An electric motor hangs from the side of a gear housing; this piece carries it and encloses the coupling. Distances run from the housing's end face toward the motor, on the worm's axis.

- **Housing:** bore 47; four M5 threads on 72, at 45° to the vertical; a 0.5 gasket on its face. The worm bearing's outer ring ends at −9.75 and needs backing.
- **Worm:** 20 diameter, with a lip seal 20 x 35 x 7 from −4 to 3.
- **Coupling:** 30 across, from 7.5 to 49.5. The worm hub's M4 set screw, at 14.75, is tightened from below. The rubber spider, 23.5 to 33.5, must be inspectable.
- **Motor:** IEC 71 B14, face at 65. Flange 105, spigot 70 x 2.5, four M6 threads 12 deep on 85, also at 45°. It weighs 7 kg and is 224 long.

The worm pushes toward the motor with 1.8 kN. There is oil behind the seal and dust outside. 300 a year.

One casting does three jobs here: it backs the bearing, holds the seal and carries the motor. It is grey iron, sand cast round one core, then turned from both ends and drilled in a jig.

The spigot, 46.96 across and 10.25 long, backs the bearing's outer ring. Behind the seal stands a 3 mm web. The motor end has a 70 recess, 3 deep, so the flange seats before the spigot touches bottom. The adapter's own flange is 9.5 thick, and an M6 x 20 then enters 10.5 of the 12 thread.

The neck is 58 outside, which just clears the M5 heads, and 42 inside, 6 clear of the coupling. The motor bends it with about 12 N m, or 1 MPa. The 8 wall also gives the M8 inspection plug beside the spider its thread.

A 6 mm hole underneath admits the key to the set screw, and lets oil out if the seal leaks.

The model, in CadQuery:

```python
"""Motor adapter. z = 0 is the face toward the housing, which the gasket holds 0.5 off the housing's end face; the far face is an IEC 71 B14 bell. -y is down.

Names that end in _X count along the worm from the middle of its thread: those below zero lie toward the motor, the others at both ends alike.
"""

from math import cos, radians, sin
import cadquery as cq

CLEARANCE = {4: 4.5, 5: 5.5, 6: 6.6, 8: 9}
LEAD_IN = 1
SEAL_LEAD_IN = 0.4
EDGE_BREAK = 0.5  # on the castings' cut edges that a hand meets
WORM_BEARING = (20, 47, 15.25)
WORM_SEAL = (20, 35, 7)
WORM_SHOULDER_X, WORM_STEP_X = 53.5, -86
COUPLING_HUB_L = 14.5
WORM_END_X = WORM_STEP_X - COUPLING_HUB_L
HOUSING_X = 78.5
SHIM_T = 0.5
B14_D, B14_SPIGOT_D, B14_SPIGOT_L, B14_SCREW_R = 105, 70, 2.5, 42.5  # IEC 71 B14
SEAT_X, MOTOR_X = HOUSING_X + SHIM_T, -143.5
ADAPTER_L, ADAPTER_NECK_D, ADAPTER_FLANGE_T = -MOTOR_X - SEAT_X, 58, 9.5
ADAPTER_FOOT_D, ADAPTER_FOOT_T, ADAPTER_SCREW_R = 86, 7.5, 36
NECK_END, NECK_FILLET, EDGE_R = ADAPTER_L - ADAPTER_FLANGE_T, 2, 1
ACCESS_THREAD = (8, 10)
ACCESS_X = -105
ACCESS_TILT = 60
ADAPTER_BORE, RECESS_FLOOR = 42, ADAPTER_L - B14_SPIGOT_L - 0.5
SEAL_END, SEAL_WEB_D, SEAL_WEB_T = 2.5, 30, 3
SPIGOT_R, SPIGOT_BORE, SPIGOT_L = WORM_BEARING[1] / 2 - 0.02, 41, SEAT_X - WORM_SHOULDER_X - WORM_BEARING[2]
SPIGOT = [(SPIGOT_BORE / 2, -SPIGOT_L), (SPIGOT_R - 0.5, -SPIGOT_L), (SPIGOT_R, 0.5 - SPIGOT_L), (SPIGOT_R, 0)]  # bears on the worm bearing's outer ring
WORM_KEY_X = (WORM_END_X + WORM_STEP_X) / 2
WEEP_HOLE = 6


def polar(r, angle, z=0):
    return cq.Vector(r * cos(radians(angle)), r * sin(radians(angle)), z)


def radial(r, angle, z):
    """The workplane on the circle r whose normal points outward."""
    return cq.Workplane(cq.Plane(polar(r, angle, z), polar(1, angle + 90), polar(1, angle)))


def rim(r, z):
    """Picks the circular edge of radius r at the height z."""
    return lambda e: e.geomType() == "CIRCLE" and abs(e.radius() - r) < 1e-3 and abs(e.Center().z - z) < 1e-3


foot, neck, flange, seal_r, seal_from = ADAPTER_FOOT_D / 2, ADAPTER_NECK_D / 2, B14_D / 2, WORM_SEAL[1] / 2, SEAL_END - WORM_SEAL[2]
adapter = (
    cq.Workplane("XZ")
    .polyline([
        *SPIGOT, (foot - EDGE_BREAK, 0), (foot, EDGE_BREAK), (foot, ADAPTER_FOOT_T), (neck, ADAPTER_FOOT_T), (neck, NECK_END),
        (flange, NECK_END), (flange, ADAPTER_L - EDGE_BREAK), (flange - EDGE_BREAK, ADAPTER_L),
        (B14_SPIGOT_D / 2 + 0.5, ADAPTER_L), (B14_SPIGOT_D / 2, ADAPTER_L - 0.5), (B14_SPIGOT_D / 2, RECESS_FLOOR),
        (ADAPTER_BORE / 2, RECESS_FLOOR), (ADAPTER_BORE / 2, SEAL_END + SEAL_WEB_T), (SEAL_WEB_D / 2, SEAL_END + SEAL_WEB_T), (SEAL_WEB_D / 2, SEAL_END),
        (seal_r, SEAL_END), (seal_r, seal_from + LEAD_IN), (seal_r + SEAL_LEAD_IN, seal_from), (SPIGOT_BORE / 2, seal_from),
    ])
    .close()
    .revolve(360, (0, 0, 0), (0, 1, 0))
)
for r, z, radius in [
    (foot, ADAPTER_FOOT_T, EDGE_R),
    (neck, ADAPTER_FOOT_T, NECK_FILLET),
    (neck, NECK_END, NECK_FILLET),
    (flange, NECK_END, EDGE_R),
    (ADAPTER_BORE / 2, SEAL_END + SEAL_WEB_T, 3),
]:
    adapter = adapter.edges().filter(rim(r, z)).fillet(radius)

adapter_screws = cq.Workplane("XY").polarArray(ADAPTER_SCREW_R, 45, 360, 4).circle(CLEARANCE[5] / 2).extrude(ADAPTER_FOOT_T)
motor_screws = (
    cq.Workplane("XY", origin=(0, 0, NECK_END))
    .polarArray(B14_SCREW_R, 45, 360, 4)
    .circle(CLEARANCE[6] / 2)
    .extrude(ADAPTER_FLANGE_T)
)
access_plug = radial(neck, -ACCESS_TILT, -ACCESS_X - SEAT_X).circle(ACCESS_THREAD[0] / 2).extrude(-ACCESS_THREAD[1])
weep = radial(neck, -90, -WORM_KEY_X - SEAT_X).circle(WEEP_HOLE / 2).extrude(-neck)

result = (
    adapter
    .cut(adapter_screws)
    .cut(motor_screws)
    .cut(access_plug)  # to see the coupling's spider by
    .cut(weep)  # lets a key in to the worm's set screw, and oil out if the seal leaks
)
```
